Six round posts carry a bridge over a table. Each needs a foot that keeps it upright and stops it lifting when the machine is wheeled about. That makes 60 feet a year.

The post is ground steel, 25 mm in diameter, and stands in a shallow seat in the table, which places it. Round it the table has four M6 threads at the corners of a 41 mm square. The screws are M6 x 18 with 10 mm heads, 6 mm high.

A 100 N knock at the bridge, 427 mm up, shared by six posts, gives about 7 N·m at each foot. The weight on a post is only about 50 N. The post must go in and out by hand and then be held without marks. Moving parts pass 39.5 mm from the post's axis.

The foot is a flange with a split clamp above it, milled in one piece from 6061 with the bore square to the flange. A set screw would hold the post too, but would mark it.

The flange is 55 mm square and 8 mm thick, so an M6 x 18 enters the table by 10 mm. Its edge is 27.5 mm from the axis. The collar is 47 mm across, which clears the screw heads by 0.5 mm, and the 25 mm bore is 35 mm long.

Only the upper part may close, or the flange would be bent. A level slit at 16 mm, just above the 14 mm tops of the screw heads, frees it, and an upright slit opens it. Both are 1.5 mm wide and run on past the bore's axis, so an M5 screw can pull it shut.

The upright slit is cut by an 80 mm saw with its centre at x = 15 mm and 56.5 mm up, which leaves 21.5 mm above the collar for the arbor. A 50 mm saw that cuts as deep would turn only 6.5 mm above the collar, which is no more than the radius of the saw's own 13 mm bore, so the arbor would strike the collar.

7 N·m over the 41 mm square is under 90 N a screw.

The model, in OpenSCAD:

```openscad
// Post holder. The slit lies along +x, toward a corner of the flange.

$fn = 96;
eps = 0.01;

CLEAR_M5 = 5.5;
CLEAR_M6 = 6.6;
SINK_M5 = 10;
LEAD_IN = 0.5;
POST_D = 25;

HOLDER = 55;
HOLDER_T = 8;
HOLDER_R = 6;
HOLDER_BOLTS = 20.5;
HOLDER_D = 47;
HOLDER_TOP = 35;

SLIT = 1.5;
HOLDER_SLIT_Z = 16;
HOLDER_SCREW_AT = [18, 27];
CLAMP_SEAT = 6;

// both slits run on past the bore's axis; the saw's arbor clears the collar
HOLDER_SLIT_X = -6;
HOLDER_SAW_D = 80;
HOLDER_SAW_AT = [15, 56.5];

bolt = norm([HOLDER_BOLTS, HOLDER_BOLTS]);

// A hole along y, between two limits; at is [x, z].
module drill_y(at, from, to, d) {
    translate([at[0], from, at[1]])
        rotate([-90, 0, 0])
            cylinder(d = d, h = to - from);
}

module flange() {
    linear_extrude(HOLDER_T)
        rotate(45)
            offset(r = HOLDER_R)
                square(HOLDER - 2 * HOLDER_R, center = true);
}

// A hole with a lead-in, for the post.
module bore() {
    translate([0, 0, -eps])
        cylinder(d = POST_D, h = HOLDER_TOP + 2 * eps);
    translate([0, 0, HOLDER_TOP - LEAD_IN])
        cylinder(r1 = POST_D / 2, r2 = POST_D / 2 + LEAD_IN + eps, h = LEAD_IN + eps);
}

module bolt_holes() {
    for (a = [0 : 90 : 270])
        rotate(a)
            translate([bolt, 0, -eps])
                cylinder(d = CLEAR_M6, h = HOLDER_T + 2 * eps);
}

module slits() {
    translate([HOLDER_SLIT_X, -HOLDER / 2, HOLDER_SLIT_Z])
        cube([HOLDER_D - HOLDER_SLIT_X, HOLDER, SLIT]);
    translate([0, -SLIT / 2, HOLDER_SLIT_Z])
        cube([HOLDER_D, SLIT, HOLDER_TOP - HOLDER_SLIT_Z + eps]);
    drill_y(HOLDER_SAW_AT, -SLIT / 2, SLIT / 2, HOLDER_SAW_D, $fn = 288);
}

// The hole of a clamp screw, across a slit that lies in the XZ plane.
module pinch(at, radius) {
    drill_y(at, -radius, radius, 5);
    drill_y(at, -radius, 0, CLEAR_M5);
    drill_y(at, -radius, -CLAMP_SEAT, SINK_M5);
}

difference() {
    union() {
        flange();
        cylinder(d = HOLDER_D, h = HOLDER_TOP);
    }
    bore();
    bolt_holes();
    slits();
    pinch(HOLDER_SCREW_AT, HOLDER_D / 2);
}
```
